Design the inner sheet of a servo motor's stator core, the one with the teeth. They make a stack 64 long, and we need 768,000 a year.

Everything is about the shaft's axis. Inside turns a 40 mm rotor with ten magnet poles, at up to 4,500 rpm, with a running gap of 0.5. There are twelve teeth, 30° apart. Wound bobbins are pushed onto them from outside; their windows are 7.06 wide and they reach in to radius 22.16. Then a separate yoke is pressed over the tooth ends. Its opening is twelve-sided, 74 across flats, with a groove 7 wide in each flat, down to a 75.6 circle, with 0.5 corner radii. The yoke must locate the teeth without play. Cogging has to stay under 1% of 4.78 N m. The winding is potted afterwards.

Ten poles at 4,500 rpm mean 375 Hz in the iron, so I take thin 0.5 electrical steel, M400-50A, stamped.

The bobbins come from outside, so the slots can be open there and closed at the bore, which is what low cogging wants. Bridges 0.5 thick and 2 wide join the teeth round a 41 bore. They saturate and leak a little flux, but they keep all twelve teeth in one piece and the bore round.

Each tooth is a parallel 7 from radius 22.1 outward, so a bobbin slides straight on, and widens below that to gather flux from the magnets. Its outer end lies on a circle 0.03 larger than the yoke's grooves, for a press fit, with 0.5 corner radii to match the grooves. The bore is pierced first and pilots the strip while the teeth are blanked, so the two stay concentric.

The model, in build123d:

```python
"""Star lamination."""

import math
from build123d import *

TEETH = 12
BORE_D = 41
SHEET_T = 0.5
TOOTH_STEP = 360 / TEETH
TOOTH_W, SLOT_TOP, SLOT_FLOOR, BRIDGE_W, BRIDGE_T, SLOT_R = 7, 22.1, 37, 2, 0.5, 0.4
TONGUE_H = 0.8
TONGUE_R = 0.5
TONGUE_FIT = 0.03


def tooth_place(k):
    """Turns a tooth drawn on +y to its place; teeth 0 and 1 stand 15 degrees to each side of +y."""
    return Rot(0, 0, (k - 0.5) * TOOTH_STEP)


def slot_outline():
    """The slot on +y, from its bridge to the yoke."""
    side = [Vector(BRIDGE_W / 2, BORE_D / 2 + BRIDGE_T), *((tooth_place(0) * Pos(-TOOTH_W / 2, y)).position for y in (SLOT_TOP, SLOT_FLOOR))]
    with BuildSketch() as slot:
        Polygon(*side, (0, SLOT_FLOOR / math.cos(math.radians(TOOTH_STEP / 2))), *[(-p.X, p.Y) for p in reversed(side)], align=None)
        fillet([v for v in slot.vertices() if v.Y < SLOT_TOP + 1], SLOT_R)
    return slot.sketch


def tongues(fit=0):
    """The outer ends of all the teeth, which lie on one circle."""
    with BuildSketch() as ends:
        with PolarLocations(SLOT_FLOOR, TEETH, start_angle=TOOTH_STEP / 2):
            Rectangle(4 * TONGUE_H, TOOTH_W)
        Circle(SLOT_FLOOR + TONGUE_H + fit / 2, mode=Mode.INTERSECT)
        fillet([v for v in ends.vertices() if math.hypot(v.X, v.Y) > SLOT_FLOOR], TONGUE_R)
    return ends.sketch


with BuildPart() as lamination:
    with BuildSketch():
        RegularPolygon(SLOT_FLOOR - TONGUE_H, TEETH, major_radius=False)
        Circle(BORE_D / 2, mode=Mode.SUBTRACT)
        with PolarLocations(0, TEETH):
            add(slot_outline(), mode=Mode.SUBTRACT)
        add(tongues(TONGUE_FIT))
    extrude(amount=SHEET_T)

result = lamination.part
```
